A hard curved support holds the front of an exoskeleton wearer's shin. He cannot feel his legs, so pressure sores are the danger. Something soft must lie between. Two a year.

- Support: inside radius 67 mm, reaching 52 degrees to each side of the front.
- It runs from 195 to 345 mm above the ankle, and flares away from the leg above 331.
- Calf: radius 59 mm, on the same axis.
- The shin presses with up to 410 N.
- It must come out for washing and be easy to replace.

Eight millimetres lie between calf and support, and foam fills them. A flat piece bends into the curve by hand, so it is cut from 8 mm sheet and needs no mould. Glued into the support, it could not come out for washing, so a loop tape 20 mm wide and 120 mm long is glued down each side of its back, clear of the shinbone. The support's designer is asked for two hook tapes of the same size, glued in 8 mm inside the support's lower and side edges, so that no hook reaches the skin. Closed, the tapes are about 2 mm thick, and the foam gives way by as much there.

It is 141 mm high, from 190 to 331 mm above the ankle. The upper edge ends where the support begins to flare, since foam carried over the flare would have to stretch by 8 / 63 = 13% at its edge, and would pull away. Round the leg it measures about 126 mm along its middle: 96 degrees of curve and a straight 10 mm at each side. That carries the padding 5 mm past the support's side edges, and it runs as far past the lower one. A piece 122 mm high with 4 mm straights would stop just short of the side edges and leave the lowest 14 mm of the support bare. A hard edge could then press on skin that feels nothing, and watching the skin is no cure.

Seen from the front, the support backs it over about 93 x 136 mm. At 410 N the mean pressure is 410 / 12,650 = 0.032 MPa. With the lowest 14 mm bare it would be 410 / 11,350 = 0.036 MPa. This acts only for moments at peak torque, but the skin must be checked after every session, since he cannot feel a sore begin.

The model, in FreeCAD:

```python
"""Shin lining, about the calf's axis z. The front of the shin is toward -x; z = 0 is the support's mid-height, 270 mm above the ankle. The loop tapes are not drawn."""

import math
import FreeCAD as App
import Part
from FreeCAD import Vector

LINING_T = 8
CALF_R = 59
SHIN_WRAP = 52
SHIN_FROM = 195
SHIN_TO = 345
SHIN_LIP = (8, 14)


def polar(radius, angle):
    return Vector(radius * math.cos(math.radians(angle)), radius * math.sin(math.radians(angle)), 0)


LINING_WRAP = SHIN_WRAP - 4
LINING_RUN_OUT = 10  # the straight at each side, which ends 5 mm past the support's side edge
LINING_BELOW = 5  # past the support's lower edge
low, high = SHIN_FROM - LINING_BELOW, SHIN_TO - SHIN_LIP[1]  # above the ankle; the flare stays free
width = high - low


def side_points(radius):
    """One side of the strip: run-out end, arc start, middle and end, run-out end."""
    first = polar(radius, 180 + LINING_WRAP)
    last = polar(radius, 180 - LINING_WRAP)
    return [
        first + polar(LINING_RUN_OUT, 270 + LINING_WRAP),
        first,
        polar(radius, 180),
        last,
        last + polar(LINING_RUN_OUT, 90 - LINING_WRAP),
    ]


inner = side_points(CALF_R)
outer = side_points(CALF_R + LINING_T)

profile = Part.Wire([
    Part.LineSegment(inner[0], inner[1]).toShape(),
    Part.Arc(inner[1], inner[2], inner[3]).toShape(),
    Part.LineSegment(inner[3], inner[4]).toShape(),
    Part.LineSegment(inner[4], outer[4]).toShape(),
    Part.LineSegment(outer[4], outer[3]).toShape(),
    Part.Arc(outer[3], outer[2], outer[1]).toShape(),
    Part.LineSegment(outer[1], outer[0]).toShape(),
    Part.LineSegment(outer[0], inner[0]).toShape(),
])
strip = Part.Face(profile).extrude(Vector(0, 0, width))

result = strip.translated(Vector(0, 0, low - (SHIN_FROM + SHIN_TO) / 2))
Part.show(result)
```
